A clip-on tag holder is pushed by hand onto two round posts on top of a motor. Design the post.

- The holder's sockets grip a 4 mm diameter over a depth of 5 mm.
- The housing offers a flat aluminium rib, 9 mm wide, with an M3 thread 6.8 mm deep in its middle. Heights count from this face.
- Nothing may stand higher than 14 mm above it.
- A user may pull sideways on the holder with 20 N, in the worst case all at the tip of one post.
- It must go in with a common hand tool and stay in under vibration, in dry halls.
- Each motor has two, so 6,000 are needed a year.

The post is turned in one piece from free-cutting steel bar, with its M3 thread, and zinc plated.

It stands 7 mm high. A collar takes the first 1.2 mm and leaves 5.8 mm of plain 4 mm diameter for the 5 mm socket. The collar is 6 mm across, so it seats fully on the 9 mm rib.

The collar also protects the thread. A pull of 20 N at the tip makes 140 N mm. Over the collar's 3 mm radius, that becomes about 47 N of tension in the screw, or 12 MPa in the 2.2 mm relief under the collar. The relief lets the collar seat flat.

The threaded end is 6 mm long, 1.3 mm of relief and 4.7 mm of thread, and stops short of the hole's end. A slot 1 mm wide and 1 mm deep takes a screwdriver, and thread lock holds the post against vibration.

The model, in build123d:

```python
"""Top stud."""

import math
from build123d import *

PITCH = {3: 0.5, 4: 0.7, 5: 0.8}
STUD_D, STUD_H, STUD_COLLAR_D, STUD_COLLAR_H, STUD_THREAD, STUD_SLOT = 4, 7, 6, 1.2, 6, (1, 1)
RELIEF = {3: (2.2, 1.3), 5: (3.7, 1.6)}  # thread reliefs: diameter, width


def polygon(points, plane=Plane.XY):
    """A sketch through the points; a third number rounds that corner."""
    with BuildSketch() as flat:
        Polygon(*[p[:2] for p in points], align=None)
        for radius in {p[2] for p in points if len(p) > 2}:
            rounded = [p[:2] for p in points if p[2:] == (radius,)]
            fillet([v for v in flat.vertices() if any(math.dist((v.X, v.Y), p) < 1e-4 for p in rounded)], radius)
    face = flat.sketch.faces()[0]
    return plane * (face if face.normal_at().Z > 0 else -face)


def spin(points, mode=Mode.ADD):
    revolve(polygon(points, Plane.XZ), Axis.Z, mode=mode)


def thread_end(size, length, tip, way):
    """Contour of a threaded end from its tip: chamfer, thread and the relief at the shoulder. way: +1 if the piece lies toward +z."""
    relief_d, relief_w = RELIEF[size]
    bevel, shoulder = 0.65 * PITCH[size], tip + way * length
    return [(size / 2 - bevel, tip), (size / 2, tip + way * bevel), (size / 2, shoulder - way * relief_w), (relief_d / 2, shoulder - way * relief_w), (relief_d / 2, shoulder)]


with BuildPart() as stud:
    spin([(0, -STUD_THREAD), *thread_end(3, STUD_THREAD, -STUD_THREAD, 1), (STUD_COLLAR_D / 2, 0), (STUD_COLLAR_D / 2, STUD_COLLAR_H), (STUD_D / 2, STUD_COLLAR_H),
          (STUD_D / 2, STUD_H), (0, STUD_H)])
    with Locations((0, 0, STUD_H)):  # screwdriver slot
        Box(STUD_COLLAR_D, STUD_SLOT[0], 2 * STUD_SLOT[1], mode=Mode.SUBTRACT)

result = stud.part
```
